- Job: carries the video antenna's jack and the battery lead at the tail of a small quadcopter, and gives way in a crash.
- Datum: the top plate's underside, midway between the two rear posts; x left, y aft, z up.
- Posts: plain, 5 mm diameter, at x = ±14. The plate covers them and ends at y = 5.
- Jack: face at y = 31, z = -2.2, pointing aft and up, 64 degrees from upright. Thread 6.35 mm; hexagonal flange 8 mm across flats, which must not turn. The thread leaves room for a wall of up to 3.9 mm.
- Lead: a rubber neck, 11.5 x 8.5 mm, upright at x = -7, y = 18.
- Propeller discs of 63.5 mm radius turn at the mount's height, centred at x = ±87, y = -6.
- Load: the 10 g antenna, 0.8 N at 8 g, about 60 mm beyond the jack.
- 300 a year.

A part that must bend in a crash and still grip calls for a tough elastomer. I mould it in TPU, in two plates, with 1 degree of draft on the outline.

Two collars, 9 mm across with 4.6 mm bores, stretch over the 5 mm posts and need no screws. They clear the propeller discs by about 5 mm. From them a 5 mm thick web narrows toward the jack.

The jack sits in a 13 mm boss with a 3 mm wall. Behind the wall runs a channel 8.1 mm wide that holds the flange's flats while the nut is tightened. It is open below, so the mould can form it. The jack's 6.5 mm hole lies askew to the mould's pull and is drilled afterwards.

The lead's socket is about 0.3 mm smaller than the rubber neck each way and holds it by squeeze. How far the antenna droops at 8 g is to be tested.

The model, in OpenSCAD:

```openscad
// Tail mount. The origin lies 77 mm ahead of the brief's datum, so y here is the brief's y plus 77; x and z are the same.

$fn = 96;
eps = 0.01;

PAD_H = 10;
LONG_L = 30;
STANDOFF_D = 5;
TOP_Z = PAD_H + LONG_L;
TAIL_POST = [14, 77];
DRAFT = 1;
// the collars stretch over the standoffs, and the socket over the lead's boot
COLLAR_OD = 9;
TAIL_T = 5;
SQUEEZE = 0.4;
COLLAR_BORE = STANDOFF_D - SQUEEZE;
SMA_Y = 108;
SMA_Z = 37.8;
SMA_LEAN = 64;
SMA_AF = 8;
BULKHEAD_T = 3;
SMA_HOLE = 6.5;
BOSS_D = 13;
BOSS_L = 9;
LEAD_X = -7;
LEAD_Y = 95;
NECK_W = 11.5;
NECK_L = 8.5;
BEND_STEPS = 24;

// its height is from the top plate's underside
module at_sma() {
    translate([0, SMA_Y, SMA_Z - TOP_Z]) rotate([-SMA_LEAN, 0, 0]) children();
}

// An outline from counterclockwise corners [x, y, radius], each rounded to its radius, then moved in by inset.
function rounded(corners, inset = 0) = [
    for (k = [0 : len(corners) - 1])
        let (
            n = len(corners),
            c = corners[k],
            before = corners[(k + n - 1) % n],
            after = corners[(k + 1) % n],
            p = [c[0], c[1]],
            u = p - [before[0], before[1]],
            v = [after[0], after[1]] - p,
            bend = atan2(u[0] * v[1] - u[1] * v[0], u * v),
            start = atan2(-u[0], u[1]),
            radius = sign(bend) * c[2],  // negative in an inner corner
            middle = start + bend / 2,
            centre = p - radius / cos(bend / 2) * [cos(middle), sin(middle)]
        )
        for (i = [0 : BEND_STEPS])
            let (a = start + bend * i / BEND_STEPS)
            centre + (radius - inset) * [cos(a), sin(a)]
];

function both_sides(half) = concat(
    half,
    [for (k = [len(half) - 1 : -1 : 0]) [-half[k][0], half[k][1], half[k][2]]]
);

// Stands on z = 0 and narrows upwards by the draft.
module drafted(corners, height, draft) {
    low = rounded(corners);
    high = rounded(corners, height * tan(draft));
    n = len(low);
    polyhedron(
        points = concat(
            [for (p = low) [p[0], p[1], 0]],
            [for (p = high) [p[0], p[1], height]]
        ),
        faces = concat(
            [[for (i = [0 : n - 1]) i]],
            [[for (i = [n - 1 : -1 : 0]) n + i]],
            [for (i = [0 : n - 1]) [i, n + i, n + (i + 1) % n]],
            [for (i = [0 : n - 1]) [i, n + (i + 1) % n, (i + 1) % n]]
        ),
        convexity = 6
    );
}

module plate() {
    x = TAIL_POST[0];
    y = TAIL_POST[1];
    inner = x - COLLAR_OD / 2;
    edge = x + COLLAR_OD / 2;
    translate([0, 0, -TAIL_T])
        drafted(both_sides([
            [inner, y + 7, 3],
            [inner, y - COLLAR_OD / 2, 4.4],
            [edge, y - COLLAR_OD / 2, 4.4],
            [edge, y + 6, 8],
            [14.5, 101, 5],
            [4, SMA_Y - 2, 2]
        ]), TAIL_T, DRAFT);
}

// a channel, open below, holds the jack's flange against turning
module flange_channel() {
    flange = SMA_AF / sqrt(3) + 0.1;
    flat = SMA_AF / 2 + 0.05;
    translate([0, 0, -BULKHEAD_T - 2 * BOSS_L])
        linear_extrude(2 * BOSS_L)
            polygon([
                [0, -flange],
                [flat, -flange / 2 - 0.1],
                [flat + 0.2, BOSS_D],
                [-flat - 0.2, BOSS_D],
                [-flat, -flange / 2 - 0.1]
            ]);
}

// the socket of the lead's boot
module lead_socket() {
    radius = 2.8;
    height = 2 * BOSS_L;
    translate([LEAD_X, LEAD_Y, -BOSS_L])
        hull()
            for (i = [-1, 1], j = [-1, 1])
                translate([i * ((NECK_W - SQUEEZE) / 2 - radius), j * ((NECK_L - SQUEEZE) / 2 - radius), 0])
                    cylinder(h = height, r1 = radius, r2 = radius + height * tan(DRAFT / 2));
}

// Hangs under z = 0 on the rear standoffs, and carries the antenna's jack and the battery lead.
module tail_mount() {
    difference() {
        union() {
            plate();
            at_sma() translate([0, 0, -BOSS_L]) cylinder(h = BOSS_L, d = BOSS_D);
        }
        at_sma() flange_channel();
        lead_socket();
        for (side = [1, -1])
            translate([side * TAIL_POST[0], TAIL_POST[1], -TAIL_T - eps])
                cylinder(h = TAIL_T + 2 * eps, d = COLLAR_BORE);
        at_sma()
            translate([0, 0, -BULKHEAD_T - eps])
                cylinder(h = BULKHEAD_T + 2 * eps, d = SMA_HOLE);
    }
}

tail_mount();
```
